- Job: a longitudinal member under the front of a driverless stacker's chassis. It carries the bumper's mount and a safety scanner's shelf, and is the jacking point.
- Datum: z up from the floor, y toward the forks.
- Above: the base plate's underside at z = 220.
- Behind: a cross plate with its face at y = 5, reaching from z = 20 to 220.
- In front: a bumper post, 25 wide and 50 high, centred at z = 149, starts at y = -350.
- Below: the scanner's shelf, top at z = 117, from y = -350 to -250.
- The scanner stands about 100 mm to the side. Its light plane, 196 mm above the floor, must pass over this part everywhere forward of y = -285.
- Load: 7 kN upward from a jack, anywhere on the underside forward of y = -60.
- Indoors, dry. 80 a year.

The part is a deep beam on edge whose front must stay low for the scanner. One 20 mm S355 plate does that. It is laser-cut, welded to its neighbours and powder-coated with them.

The upper edge lies against the base plate back to the cross plate. At the front it drops to a nose at z = 185, 11 mm under the light plane. The underside is level at z = 117, so the shelf welds straight on. Behind y = -60 it slopes down to z = 50, which gives a joint 170 mm high on the cross plate.

A jack at the nose's tip gives 7 kN × 65 mm = 455 N m on a section 20 x 68 mm, or 30 MPa. Where the underside turns down it gives 7 kN × 290 mm = 2,030 N m on 20 x 103 mm, or 57 MPa even without the base plate's help. The corner behind the nose has a 10 mm radius, and the one where the underside turns down has 30 mm.

The model, in OpenSCAD:

```openscad
// Sill.

$fn = 96;

BASE_Z = 220;
CROSS_Y = 5;
SILL_T = 20;
SILL_FRONT = -350;
SCANNER_Z = 127;
SOLE_T = 8;
SOLE_GAP = 2;
SILL_Z = SCANNER_Z - SOLE_T - SOLE_GAP;

function xy(c) = [c[0], c[1]];
function unit(v) = v / norm(v);

// The points of an arc of radius r that rounds corner p between a and b.
function arc(a, p, b, r) =
    let (
        u = unit(a - p),
        v = unit(b - p),
        half = acos(u * v) / 2,
        centre = p + unit(u + v) * r / sin(half),
        from = p + u * r / tan(half) - centre,
        start = atan2(from[1], from[0]),
        sweep = -sign(cross(u, v)) * (180 - 2 * half),
        steps = ceil($fn * abs(sweep) / 360)
    )
    [for (i = [0 : steps])
        let (t = start + sweep * i / steps)
        centre + r * [cos(t), sin(t)]];

// A polygon; a third number rounds that corner.
module outline(corners) {
    n = len(corners);
    polygon([
        for (i = [0 : n - 1])
            let (c = corners[i])
            each len(c) == 3
                ? arc(xy(corners[(i + n - 1) % n]), xy(c), xy(corners[(i + 1) % n]), c[2])
                : [c]
    ]);
}

module sill() {
    rotate([90, 0, 90])
        linear_extrude(height = SILL_T, center = true)
            // its nose is low, so that the scanners look over it
            outline([
                [SILL_FRONT, SILL_Z],
                [-60, SILL_Z, 30],
                [CROSS_Y, 50],
                [CROSS_Y, BASE_Z],
                [-265, BASE_Z],
                [-285, 185, 10],
                [SILL_FRONT, 185]
            ]);
}

sill();
```
